The engine's control box on our drone is open at one end, and its lid also has to carry the circuit board, so that both come off together.

Datum: the middle of the opening. The box is 80 × 64 mm outside, with 3 mm corners and 2 mm walls. It has M3 threads at (±36.2, ±28.2).

The board is 68 × 52 mm and stands inside on four rubber bobbins, 8 mm across and 10 mm high, at (±29, ±21). Each bobbin has an M3 thread in its end.

The box is bolted to an engine that turns at 12,000 rpm, in dust and air up to 50 °C. The lid must not flutter or let dust in round its edge. Sixty a year.

A flat plate does both jobs. I laser-cut it from 2 mm 6061-T6. It has no bends or pockets, so cutting gives the whole shape.

The outline matches the box, 80 × 64 mm with 3 mm corners, and lies on the full width of the walls. There is no seal, so its tightness against fine dust has to be tested. Four 3.4 mm holes at the corners meet the box's threads. Four more at (±29, ±21) let screws reach the bobbins from outside, and their heads close the holes.

The two sets of holes are 10 mm apart at each corner. The board's weight therefore enters the lid close to its screws, and the middle of the plate carries almost nothing that could make it flutter.

The model, in FreeCAD:

```python
"""Control lid. The middle of the box's opening lies at x = 0, y = BOX_Z; z = 0 is the outer face, and the box and board are toward +z."""

import FreeCAD as App
import Part
from FreeCAD import Vector

CLEAR = {2: 2.4, 3: 3.4, 4: 4.5, 5: 5.5, 6: 6.6}
BOX_SIZE = (80, 64)
BOX_Z = 8
BOX_WALL = 2
BOX_SCREWS = [(y, BOX_Z + z) for y in (-36.2, 36.2) for z in (-28.2, 28.2)]
ECU_HOLES = [(y, z) for y in (-29, 29) for z in (-21, 21)]


def holes(points, d, depth):
    return [Part.makeCylinder(d / 2, depth, Vector(x, y, 0)) for x, y in points]


def shifted(points, x, y=0):
    return [(x + u, y + v) for u, v in points]


length, width = BOX_SIZE
piece = Part.makeBox(length, width, BOX_WALL, Vector(-length / 2, BOX_Z - width / 2, 0))
piece = piece.makeFillet(3, [e for e in piece.Edges if abs(e.CenterOfMass.z - BOX_WALL / 2) < 1e-6])
piece = piece.cut(holes(BOX_SCREWS + shifted(ECU_HOLES, 0, BOX_Z), CLEAR[3], BOX_WALL))

result = piece
Part.show(result)
```
